Position zero is the rotor's axis, with x outward along the arm. Above this part sits a hollow pod housing, 134 x 58 mm with 6 mm corners, from x −88 to 46. It has M3 threads at x −80, −34 and 38, y ±25.5. Below, from x −42 to 46, lies the flat flange of the arm's clamp, also 58 mm wide. A 23 mm hole in it, at x 29 on the middle line, lets the arm's leads up from the clamp's bore. That bore has four 4.5 mm vents in its sides, under the flange, and a 2 mm slit along its bottom.

The part closes the pod and carries the potted motor controller, which is bonded to it from x −82 to −18, 40 mm wide; its sockets reach to −12. Leads are plugged into those sockets from below, before the pod goes onto the clamp, and three of them rise to the motor at x 36, y −7 to 7.

The rotor's 215 N passes from housing to clamp through the four screws at x −34 and 38, with this part squeezed between. The controller gives off heat. It works in rain and dust, and we need 600 a year.

This is a flat cover that is squeezed rather than bent, so 2 mm sheet is enough. Aluminium 6061 takes the controller's heat and passes it to the outside air, where the plate lies bare inboard of the clamp. Laser cutting gives outline, holes and opening in one go, and the plate is then tumbled and anodised clear.

The outline follows the housing. Six 3.4 mm holes pass the M3 screws.

The opening is 53 x 34 mm with 6 mm corners. It starts at x −12, where the sockets end, so fingers can bring the plugs in straight, and runs to x 41, past the motor's leads and the flange's hole, which ends at x 40.5. That leaves 5 mm of rim at the end and 12 mm on each side for the flange to press on. Once the pod is screwed down, the flange covers the opening except at the hole for the leads. That hole opens down into the clamp's bore, whose vents the flange shelters from falling rain. Spray and dust can still come in by the vents and the slit and reach the plugs, which therefore get contact grease when they are pushed in. The controller itself is potted, and water runs out by the slit, so the opening needs no lid of its own.

The model, in FreeCAD:

```python
"""Pod floor."""

import FreeCAD as App
import Part
from FreeCAD import Vector

CLEAR = {3: 3.4, 4: 4.5, 5: 5.5, 6: 6.6}  # ISO 273 medium
SIDES = (1, -1)
POD_END = 46
HATCH_XS, HATCH_W = (-12, 41), 34  # the leads are plugged through the floor; the clamp's flange covers it, except at the leads' hole
POD_START = -88
POD_W = 58
POD_ROUND = 6
FLOOR_T = 2
POD_SCREW_XS = (-80, -34, 38)
POD_SCREW_Y = 25.5
POD_SCREWS = [(x, s * POD_SCREW_Y) for x in POD_SCREW_XS for s in SIDES]


def rounded_plate(x_start, x_end, width, radius):
    plate = Part.makeBox(x_end - x_start, width, FLOOR_T, Vector(x_start, -width / 2, 0))
    corners = [e for e in plate.Edges if e.BoundBox.ZLength > FLOOR_T / 2]
    return plate.makeFillet(radius, corners)


floor = rounded_plate(POD_START, POD_END, POD_W, POD_ROUND)
screws = [Part.makeCylinder(CLEAR[3] / 2, FLOOR_T, Vector(x, y, 0)) for x, y in POD_SCREWS]
hatch = rounded_plate(HATCH_XS[0], HATCH_XS[1], HATCH_W, 6)
floor = floor.cut(screws + [hatch])

result = floor
Part.show(result)
```
